Three phase pins, 1 mm thick and 3 mm apart in a row, must pass through the wall of a 200 V motor into a plug. Taking the flat on the housing as zero height, they run from 10 mm below to 7 mm above it, through a 10 x 4 mm window with 1.6 mm corners, whose long side follows the row. Inside, the pins are soldered flat on the back of a round board whose rim lies 4.7 mm below the flat, from 0.55 to 1.75 mm ahead of the pins' middle, with a notch 2.8 wide and 1 deep; the board must not be fitted turned. Resin later seals the window from inside, and the plug needs centring on the middle pin; 20,000 a year.

Moulding the block round its pins holds their pitch and saves fitting them one by one. Flame-resistant PBT-GF30 bears the heat of soldering nearby.

The body is 9.9 x 3.9 mm, 0.05 clear of the window all round, and 4.5 deep, so it stops 0.2 above the board's rim. A key 2.4 wide goes 1 mm deeper and enters the notch. If the board is turned, the key strikes the rim and the block won't seat. For the board's 1.2 mm a key 1.25 thick would do, but it would end 0.1 mm short of the middle pin, and the mould would need a steel wall that thin and 1 mm high between them, which would soon break. So the key is 1.85 thick and runs back to the pin's middle, and plastic fills the gap; it stops 0.2 above the notch's floor.

The head is 11 mm long, so its ends rest on the housing, and 2 mm high. The height lengthens the surface path from pin to metal to about 3.4 mm. Round the middle pin stands a collar, 3 mm across and 1.5 high. It centres the plug, and the path from phase to phase, 2 mm on a flat face, becomes 0.8 + 1.5 + 1.0 = 3.3 mm.

CAD program (CadQuery, mm):

```python
"""Terminal block."""

import cadquery as cq

DRAFT = 1  # moulded walls and cast outsides
GLUE = 0.05
BODY = 79.2
SEAT_DEEP = 0.4
SEAT_HIGH = BODY / 2 - SEAT_DEEP
WINDOW_W, WINDOW_L, WINDOW_CORNER = 10, 4, 1.6  # for the terminal block
TERMINAL_D, TERMINAL_L, TERMINAL_PITCH, TERMINAL_FOOT = 1, 17, 3, 29.2  # the foot's height over the axis
TERMINAL_LANES = [-TERMINAL_PITCH, 0, TERMINAL_PITCH]  # U, V, W
BLOCK_W, BLOCK_H, BLOCK_DEEP, BLOCK_KEY = 11, 2, 4.5, (1.9, 2.4, 1)
BLOCK_COLLAR_D, BLOCK_COLLAR_H = 3, 1.5

TERMINAL_SPOTS = [(0, lane) for lane in TERMINAL_LANES]

key_l, key_w, key_h = BLOCK_KEY

# z = 0 lies on the housing's flat; x runs to the rear from the pins
head = cq.Sketch().rect(WINDOW_L - 2 * GLUE, BLOCK_W).vertices().fillet(WINDOW_CORNER / 2)
block = cq.Workplane("XY").placeSketch(head).extrude(BLOCK_H, taper=DRAFT)

collar = cq.Solid.makeCone(
    BLOCK_COLLAR_D / 2, BLOCK_COLLAR_D / 2 - 0.2, BLOCK_COLLAR_H, pnt=cq.Vector(0, 0, BLOCK_H)
)
block = block.union(cq.Workplane(obj=collar))

plug = cq.Sketch().rect(WINDOW_L - 2 * GLUE, WINDOW_W - 2 * GLUE).vertices().fillet(WINDOW_CORNER)
block = block.union(cq.Workplane("XY").placeSketch(plug).extrude(-BLOCK_DEEP, taper=DRAFT))

# the block only seats if the board's notch is under this key
key = (
    cq.Workplane("XY")
    .workplane(offset=-BLOCK_DEEP)
    .center(3 * GLUE - WINDOW_L / 2 + (key_l - GLUE) / 2, 0)
    .rect(key_l - GLUE, key_w)  # back to the pins' middle, so that the mould needs no thin wall before the pin
    .extrude(-key_h, taper=DRAFT)
)
block = block.union(key)

pins = (
    cq.Workplane("XY")
    .workplane(offset=TERMINAL_FOOT - SEAT_HIGH)
    .pushPoints(TERMINAL_SPOTS)
    .circle(TERMINAL_D / 2)
    .extrude(TERMINAL_L)
)
block = block.cut(pins)  # they are moulded in

result = block
```
